On a lifting arm's mast, a fork-shaped saddle sticks out behind the upright slew housing and holds the foot of the lift cylinder. It needs stiffening from above. Heights are from the saddle's top face, distances from the housing's axis.

- The cylinder pulls the saddle up with as much as 11.9 kN, 235 mm behind the axis.
- The housing is 145 mm across. A collar of 160 mm surrounds its foot and ends at height 5 mm.
- A platform is welded onto the housing from below, at height 205 mm.
- The saddle is solid back to 190 mm, where its slot begins.
- The cylinder swings a little. Keep within 155 mm of the axis.
- Indoor use, in coolant mist.
- 200 a year.

The cylinder pulls upward, so a stiffener above the saddle works in compression. One upright plate in the middle plane is enough, laser-cut from 10 mm S235 and welded to housing and saddle, then coated with the mast.

Its foot runs from 82 to 150 mm behind the axis. To size it, I treat the saddle's joint at the collar as a hinge. The moment there is 11.9 kN × 155 mm = 1.84 kN m, and the foot's centre lies 36 mm out, so it pushes with 51 kN. On 68 × 10 mm that is 75 MPa. The real joint is welded and takes a share.

The plate bears on the housing from height 7 to 190 mm and tapers to 14 mm deep at the top. A step clears the collar by 2 mm on both faces, so that the plate seats on the housing and not on the collar's edge. The top stops 15 mm short of the platform and leaves its weld free.

The part in CadQuery (millimetres):

```python
"""Saddle rib. y is the height above the floor, with the saddle's top face at 1055; x runs from the housing's axis and is negative behind it."""

import cadquery as cq

HOUSING_D = 145
HOUSING_Z = (998, 1260)
COLLAR_D = 160
COLLAR_H = 62
SADDLE_T = 40
RIB_T = 10
FOOT_Z = 1035

foot, step, top = FOOT_Z + SADDLE_T / 2, HOUSING_Z[0] + COLLAR_H + 2, HOUSING_Z[1] - 15
wall, collar = -HOUSING_D / 2, -COLLAR_D / 2 - 2

result = (
    cq.Workplane("XY")
    .polyline([(wall, top), (wall - 14, top), (-150, foot), (collar, foot), (collar, step), (wall, step)])
    .close()
    .extrude(RIB_T)
)
```
